Design the lower closure of a 20 × 7 mm micro servo, which drops through a 20.3 × 7.3 tray opening. Datum: x from the case's middle toward the output, z from the lowest face; mm.
- Meets the frame, 20 × 7 with R0.4 corners, at z 7.0.
- Motor Ø7, x −5.75, reaches down to z 0.6. Two 0.35 wires leave its foot and rise to x −0.75, y ±2.
- Circuit board 9.9 × 6, corners R1, x −1.75 to 8.15, underside z 5.0; support it along its sides on a soft bed. Its parts and joints hang below it.
- A rubber strain relief grips a floor 0.4 thick, z 2.7 to 3.1, through a slot x 4.2 to 7.9, 4.0 wide, corners R0.55. Its inner flange is 5.2 wide and ends at x 8.25. The lead bends away beneath.
- Four M1 × 0.25 screws, x ±9.17, y ±2.67, tips at z 4.6, clamp the whole case.
- Lead pull: 10 N.
- Quantity: 20,000 a year.

Two depths are asked for: a full one for the motor and a shallow one where the lead must turn below the floor. The underside therefore steps up by 2.7 in a 36° ramp with R4 blends. Inside, the floor climbs in steps, which an end mill cuts directly and which give the motor's wires their way up.

The shell is aluminium 7075-T6, milled from the seam and then from below. This metal takes the M1 threads itself: they are 3 deep, and the screws engage 2.4. Below the lead-in of the motor's bore, at least 0.3 of wall stays round them.

The motor's bore is 7.02, wider than the shell, so windows 2.5 wide replace the feather edges. The board's room is 6.3 wide, which leaves walls of 0.35. Below z 4.9 it narrows to 5.6; the ledges so formed lie 0.1 under the board's edges and hold the silicone bed.

The model, in CadQuery:

```python
"""Bottom shell."""

import math
import cadquery as cq

CASE_L = 20
CASE_W = 7
CORNER_R = 0.4
FRAME_Z = 7
WALL = 0.4
EDGE = 0.1
BOND = 0.02  # play of the motor in its bore
STEP_Z = 2.7  # underside of the shallow end
RAMP_X, RAMP_ANGLE, RAMP_R = 0.9, 36, 4
RAMP_RUN = STEP_Z / math.tan(math.radians(RAMP_ANGLE))
SCREW_D = 1
SCREW_INSET = 0.83
SCREW_X, SCREW_Y = CASE_L / 2 - SCREW_INSET, CASE_W / 2 - SCREW_INSET
SCREWS = [(i * SCREW_X, j * SCREW_Y) for i, j in ((-1, -1), (1, -1), (1, 1), (-1, 1))]
TAP_DRILL, TAP_DEPTH, TAP_DRILL_DEPTH = 0.75, 3, 3.5
MOTOR_X = -5.75
MOTOR_D = 7
MOTOR_BORE = MOTOR_D + BOND
MOTOR_WINDOW_W, FLOOR_Z = 2.5, 0.5  # the far side has the same window
ROOM_X0, ROOM_X1, ROOM_W, ROOM_R = -1.9, 8.3, 6.3, 1.05
ROOM_Z = STEP_Z + WALL
ROOM_STEP_X, ROOM_STEP_Z = 0.6, 1.65  # the room is deeper over the ramp
CHANNEL_W = 3  # from the motor's bore to the board
CHANNEL_STEPS = [(-1.3, FLOOR_Z), (-0.1, 1.15)]  # end and floor of each step up the ramp
BOARD_Z = 5
LEDGE_Z, LEDGE_SPAN = BOARD_Z - 0.1, 5.6
RELIEF_W = 4
SLOT_X0, SLOT_X1, SLOT_R = 4.2, 7.9, 0.55  # the slot in the shell


def span(x0, x1, width, radius, floor):
    """A rounded block on the centre line, from x0 to x1, upwards from its floor."""
    return (
        cq.Workplane("XY", origin=((x0 + x1) / 2, 0, floor))
        .rect(x1 - x0, width)
        .extrude(FRAME_Z)
        .edges("|Z")
        .fillet(radius)
    )


foot, head, end = RAMP_X - RAMP_RUN / 2, RAMP_X + RAMP_RUN / 2, CASE_L / 2
shell = (
    cq.Workplane("XZ")
    .polyline([(-end, 0), (foot, 0), (head, STEP_Z), (end, STEP_Z), (end, FRAME_Z), (-end, FRAME_Z)])
    .close()
    .extrude(CASE_W / 2, both=True)
    .edges("|Y")
    .edges("not(<X or >X)")
    .fillet(RAMP_R)
    .edges("|Z")
    .fillet(CORNER_R)
)

# the motor's bore with its windows, and the steps that its wires climb
bore_r = MOTOR_BORE / 2
bore = (
    cq.Workplane("XZ", origin=(MOTOR_X, 0, 0))
    .polyline([(0, FLOOR_Z), (bore_r, FLOOR_Z), (bore_r, FRAME_Z - EDGE), (bore_r + EDGE, FRAME_Z), (0, FRAME_Z)])
    .close()
    .revolve(360, (0, 0), (0, 1))
)
windows = cq.Workplane("XY", origin=(MOTOR_X, 0, FLOOR_Z)).box(
    MOTOR_WINDOW_W, 2 * CASE_W, FRAME_Z, centered=(True, True, False)
)
shell = shell.cut(bore).cut(windows)
for x1, floor in CHANNEL_STEPS:
    shell = shell.cut(span(MOTOR_X, x1, CHANNEL_W, ROOM_R, floor))

# the board's room, narrower under its ledges, and the slot of the strain relief
for x1, floor, width in (
    (ROOM_X1, LEDGE_Z, ROOM_W),
    (ROOM_X1, ROOM_Z, LEDGE_SPAN),
    (ROOM_STEP_X, ROOM_STEP_Z, LEDGE_SPAN),
):
    shell = shell.cut(span(ROOM_X0, x1, width, ROOM_R, floor))
shell = shell.cut(span(SLOT_X0, SLOT_X1, RELIEF_W, SLOT_R, 0))

result = (
    shell.copyWorkplane(cq.Workplane("XY", origin=(0, 0, FRAME_Z)))
    .pushPoints(SCREWS)
    .cboreHole(TAP_DRILL, SCREW_D, TAP_DEPTH, TAP_DRILL_DEPTH)
)
```
